A visible black ledge closes the top of a cleaning robot's body, round the opening through which tubs and battery are lifted out. Keep it cheap; 2,000 are needed a year.

From the centre line (x left), mid-body (y rearward) and floor, in mm:
- Frame flanges: top z 559, x 172 to 189 each side, threads M4 at x ±181, y −135, −40 and 55.
- Side covers: top edge z 558, outer edge about x ±196.
- Screen housing: its sloping underside meets this level at about y −244.
- Openings: battery x 22 to 160, y −156 to −57; tubs x −161 to 161, from y −49 to the rear.
- Filler pipe: 32 across, at x −92, y −84.
- Screen hinges: keep clear behind y 92.
- The screen's two arms rest at x ±184, y −90, on 3 mm rubber feet, at z 565. From x ±173 outward, their undersides curve down below that level ahead of y −217.

The frame flanges that carry this piece lie at one level, so it can be flat. A flat piece needs no mould: I rout it from 3 mm black ABS sheet, which suits the cost aim. A laser would melt the visible edges, and its fumes from ABS contain hydrogen cyanide. The inner corners have a radius of 4 mm, so a 6 mm cutter can follow them.

Its underside is at z 559, on the frame flanges and 1 mm over the side covers. Its outer edge follows them at up to x 197, so their top edges are hidden. With 3 mm of sheet and the 3 mm feet, the arms rest at z 565 as asked. The feet stand directly over the steel flanges, so the arms' weight does not bend the plastic.

The opening is stepped. On the left it runs forward to y −158 for the battery. On the right it stops at y −54, and the sheet closes the space ahead of the tubs. A 34 mm hole clears the filler pipe, and six 4.5 mm holes take the screws.

The part in build123d (millimetres):

```python
"""Top deck. The ledge under the arms and the head, round the well for tanks and battery."""

import math
from build123d import *

WALL = 3
DRAFT = 1
SIDES = (1, -1)
BODY_TOP = 559
DECK_TOP = BODY_TOP + WALL
FACE_AT, FACE_LEAN = (0, -263, 601), 31.5
COLLAR_DEPTH = 36.5  # from the glass back to the slope that the head lies on
PIVOT_Y = 138
FRAME_X = 166
DECK_SCREW_X = FRAME_X + 15
DECK_SCREW_Y = (-135, -40, 55)
WELL = (163, -158)  # opening in the top deck: half width, front y
FILLER_AT = (-92, -84)
BATTERY_X = (22, 160)


def outline(corners, inset=0.0):
    """A polygon (x, y, radius) that runs anticlockwise, with its corners rounded, moved inward by inset."""
    spots = [Vector(c[0], c[1]) for c in corners]
    turns = []
    for k, here in enumerate(spots):
        come, go = (here - spots[k - 1]).normalized(), (spots[(k + 1) % len(spots)] - here).normalized()
        angle = math.atan2(come.cross(go).Z, come.dot(go))
        inward = Vector(-come.Y - go.Y, come.X + go.X).normalized()
        tip = here + inward * (inset / math.cos(angle / 2))
        radius = max(corners[k][2] - math.copysign(1, angle) * inset, 0.4) if len(corners[k]) > 2 and corners[k][2] else 0
        run, sag = radius * abs(math.tan(angle / 2)), radius * (1 / math.cos(angle / 2) - 1)
        turns.append((tip - come * run, tip + inward * math.copysign(sag, angle), tip + go * run))
    edges = []
    for (start, middle, end), following in zip(turns, turns[1:] + turns[:1]):
        if (end - start).length > 1e-6:
            edges.append(Edge.make_three_point_arc(start, middle, end))
        if (following[0] - end).length > 1e-6:
            edges.append(Edge.make_line(end, following[0]))
    return Wire(edges)


def drafted(corners, z0, z1, draft=DRAFT, inset=0.0, on=Plane.XY, at=None):
    """A prism from z0 to z1 over a plane. It has the polygon's size at height at (z0 if left out) and narrows toward z1."""
    slope, at = math.tan(math.radians(draft)) * math.copysign(1, z1 - z0), z0 if at is None else at
    if not draft:
        return Solid.extrude(Face(on.offset(z0).location * outline(corners, inset)), on.z_dir * (z1 - z0))
    return Solid.make_loft([on.offset(z).location * outline(corners, inset + (z - at) * slope) for z in (z0, z1)], ruled=True)


def prism(corners, z0, z1, on=Plane.XY, inset=0.0):
    return drafted(corners, z0, z1, 0, inset, on)


def rod(d, z0, z1, at=(0, 0), on=Plane.XY, draft=0.0):
    """A cylinder from z0 to z1 over a plane; with draft it narrows toward z1."""
    foot = Plane(on.from_local_coords((*at, z0)), on.x_dir, on.z_dir * math.copysign(1, z1 - z0))
    if draft:
        return Solid.make_cone(d / 2, d / 2 - abs(z1 - z0) * math.tan(math.radians(draft)), abs(z1 - z0), foot)
    return Solid.make_cylinder(d / 2, abs(z1 - z0), foot)


FACE = Plane(FACE_AT, (1, 0, 0), (0, -math.cos(math.radians(FACE_LEAN)), math.sin(math.radians(FACE_LEAN))))
CUT = Mode.SUBTRACT

half, front = WELL
end, nose = PIVOT_Y - 46, FACE.from_local_coords((0, 0, -COLLAR_DEPTH - 2))
nose_y = nose.Y + (BODY_TOP - nose.Z) * math.tan(math.radians(FACE_LEAN)) + 2
edge = [(168, nose_y, 6), (170, -218, 4), (186, -218, 8), (194, -170, 150), (197, -60, 900), (196.5, end, 2), (half, end, 2), (half, front, 4), (BATTERY_X[0] - 2, front, 4), (BATTERY_X[0] - 2, -54, 4)]
other = [(-half, -54, 4), *((-x, y, r) for x, y, r in edge[6::-1])]
with BuildPart() as deck:
    add(prism(edge + other, BODY_TOP, DECK_TOP))
    add(rod(34, BODY_TOP, DECK_TOP, FILLER_AT), mode=CUT)
    add([rod(4.5, BODY_TOP, DECK_TOP, (s * DECK_SCREW_X, y)) for s in SIDES for y in DECK_SCREW_Y], mode=CUT)

result = deck.part
```
